- Lid over the controller bay of a powered leg's knee housing. The board must come away with it.
- Datum: the board's centre. x runs toward the heel, z up.
- Board: 43 x 50 x 1.6 mm, with 3.2 mm holes at x ±17, z ±20.5. Its near face lies 4 mm inside the housing's bed.
- The housing has M3 threads behind the two upper holes, 5.6 mm inside the bed.
- The bed is 4 mm deep. Its edges are at z 31.5 and x 25, meeting in a 4 mm radius.
- On the other sides the lid follows the housing's edge: (-33, 31.5), (-33, 4.5) with R60, (-26, -31.5) and (24, -31.5) with R4. From the last corner the edge rises at 45° toward the heel.
- A 1 mm black panel lies flush in the outside. Its recess has corners at (-22.5, 14.5), (20, 14.5), (20, -18.5) and (-17.5, -18.5), all with R4, and leaves 0.2 mm round the panel.
- Knocks and hands only; dry room. 5 needed yearly.

The lid has to finish flush with the housing's edges, so I mill it from 7075-T6 and anodise it. It is 4 mm thick to fill the bed, with a 0.2 mm gap along the two inner edges. The panel's recess is 1 mm deep and leaves 3 mm behind it.

Four 8 mm bosses stand 4 mm tall and set the board at its depth. The upper two are drilled through, so one pair of screws holds lid and board to the housing. Their heads sink into counterbores 3 mm deep. The lower two have blind M3 threads that hold the board to the lid when it is off. The drill stops about 2.5 mm short of the outside, which stays clean.

With both lid screws near the top, the lower edge only rests on its bed. That is enough for a cover that carries no load.

CAD program (build123d, mm):

```python
"""Bay lid.

The origin is on the knee's axis: the board's centre lies at x -1, z -154.5.
y runs inward, with the lid's outside at -43 and the bed at -39.
"""

import math
from build123d import *

PITCH = {2: 0.4, 2.5: 0.45, 3: 0.5, 4: 0.7, 5: 0.8, 6: 1, 8: 1.25}
CLEAR = {2: 2.4, 2.5: 2.9, 3: 3.4, 4: 4.5, 5: 5.5, 6: 6.6, 8: 9}
COUNTERBORE = {3: 6, 4: 7.5}
POINT = 140  # drill point
BAY_Y = 43
HEAD_R, HOUSING_FRONT, HOUSING_REAR, HOUSING_BOTTOM = 31, -34, 52, -186
NAPE, WITHERS, SHOULDER, HAUNCH = (27, -46), (32, -66), (HOUSING_REAR, -103), (HOUSING_REAR, -157)
BAY_SLOPE = (-106, -123)
BAY_BEVEL = 24
PANEL = [(-23.5, -140), (19, -140), (19, -173), (-18.5, -173)]
PANEL_T, PANEL_R = 1, 4
BOARD_AT = (-1, -154.5)
BOARD_T = 1.6
BOARD_Y = -35
LID_Y = -39
LID_R = 4
LID_GAP = 0.2
LID_BOSS = 8
BOARD_HOLES = [(x, y) for y in (20.5, -20.5) for x in (-17, 17)]
OUT = (0, -1, 0)
IN = (0, 1, 0)
HANGING = (Align.CENTER, Align.CENTER, Align.MAX)


def polar(r, angle):
    """A point of the side view, at an angle from straight up toward the heel."""
    return r * math.sin(math.radians(angle)), r * math.cos(math.radians(angle))


def tangent(r, point, turn, centre=(0, 0)):
    """Where a line from the point touches the circle."""
    x, z = point[0] - centre[0], point[1] - centre[1]
    dx, dz = polar(r, math.degrees(math.atan2(x, z) + turn * math.acos(r / math.hypot(x, z))))
    return centre[0] + dx, centre[1] + dz


def side(y):
    """The sketch plane of the side view, at y."""
    return Plane.XZ.offset(-y)


def across(y, spots):
    return [(x, y, z) for x, z in spots]


def facing(way, points):
    """Places whose z points out of a face."""
    return [Location(Plane(origin=p, z_dir=way)) for p in points]


def outline(*corners):
    """A polygon whose corners are (x, y), or (x, y, radius) if they are rounded."""
    points, runs = [Vector(*c[:2]) for c in corners], []
    for k, corner in enumerate(corners):
        p = points[k]
        a, b = (points[k - 1] - p).normalized(), (points[(k + 1) % len(points)] - p).normalized()
        half, r = math.radians(a.get_angle(b)) / 2, corner[2] if len(corner) > 2 else 0
        runs.append([p + a * r / math.tan(half), p + (a + b).normalized() * r * (1 / math.sin(half) - 1), p + b * r / math.tan(half)] if r else [p])
    edges = []
    for run, following in zip(runs, runs[1:] + runs[:1]):
        edges += [Edge.make_three_point_arc(*run)] if len(run) > 1 else []
        edges += [Edge.make_line(run[-1], following[0])] if (following[0] - run[-1]).length > 1e-6 else []
    face = Face(Wire(edges))
    return face if face.normal_at().Z > 0 else -face


def revolved(*profile):
    """A solid of revolution about z, from (radius, z) corners."""
    return Solid.revolve(Plane.XZ * outline(*profile), 360, Axis.Z)


def drill_tip(d, depth):
    return [(d / 2, -depth), (0, -depth - d / 2 / math.tan(math.radians(POINT / 2)))]


def drilled(d, depth):
    Cylinder(d / 2, depth, align=HANGING, mode=Mode.SUBTRACT)


def tapped(size, engaged):
    """A blind thread for a screw that goes in so far: the tap passes the screw's tip, and the drill the tap's."""
    pitch = PITCH[size]
    thread = engaged + 1.6 * pitch
    add(revolved((0, 0), (size / 2, 0), (size / 2, -thread), ((size - pitch) / 2, -thread), *drill_tip(size - pitch, thread + 1.7 * pitch)), mode=Mode.SUBTRACT)


def counterbored(size, depth):
    drilled(CLEAR[size], depth)
    drilled(COUNTERBORE[size], size)


BOARD_SPOTS = [(BOARD_AT[0] - x, BOARD_AT[1] + y) for x, y in BOARD_HOLES]


def knee_outline():
    throat = (HOUSING_FRONT, -60)
    with BuildSketch() as plate:
        Circle(HEAD_R)
        add(outline(tangent(HEAD_R, throat, 1), (*throat, 100), (HOUSING_FRONT, -150, 60), (-27, HOUSING_BOTTOM, 4), (HOUSING_REAR - HAUNCH[1] + HOUSING_BOTTOM, HOUSING_BOTTOM, 4),
                    (*HAUNCH, 4), (*SHOULDER, 4), (*WITHERS, 40), (*NAPE, 30), tangent(HEAD_R, NAPE, -1)))
    return plate.sketch


def lid_outline(gap):
    """The housing's outline, cut off at the bed's two inner edges less the gap."""
    x, z = BAY_BEVEL - gap, BAY_SLOPE[1] - gap
    with BuildSketch() as lid:
        add(knee_outline())
        add(outline((x, z, LID_R - gap), (2 * HOUSING_FRONT, z), (2 * HOUSING_FRONT, 2 * HOUSING_BOTTOM), (x, 2 * HOUSING_BOTTOM)), mode=Mode.INTERSECT)
    return lid.sketch


with BuildPart() as lid:
    with BuildSketch(side(LID_Y)):
        add(lid_outline(LID_GAP))
    extrude(amount=BAY_Y + LID_Y)
    with BuildSketch(side(LID_Y)):
        with Locations(*BOARD_SPOTS):
            Circle(LID_BOSS / 2)
    extrude(amount=BOARD_Y - LID_Y, dir=IN)
    with BuildSketch(side(-BAY_Y)):
        add(outline(*[(*p, PANEL_R) for p in PANEL]))
    extrude(amount=PANEL_T, dir=IN, mode=Mode.SUBTRACT)
    with Locations(*facing(OUT, across(-BAY_Y, BOARD_SPOTS[:2]))):
        counterbored(3, BAY_Y + BOARD_Y)
    with Locations(*facing(IN, across(BOARD_Y, BOARD_SPOTS[2:]))):
        tapped(3, 5 - BOARD_T)

result = lid.part
```
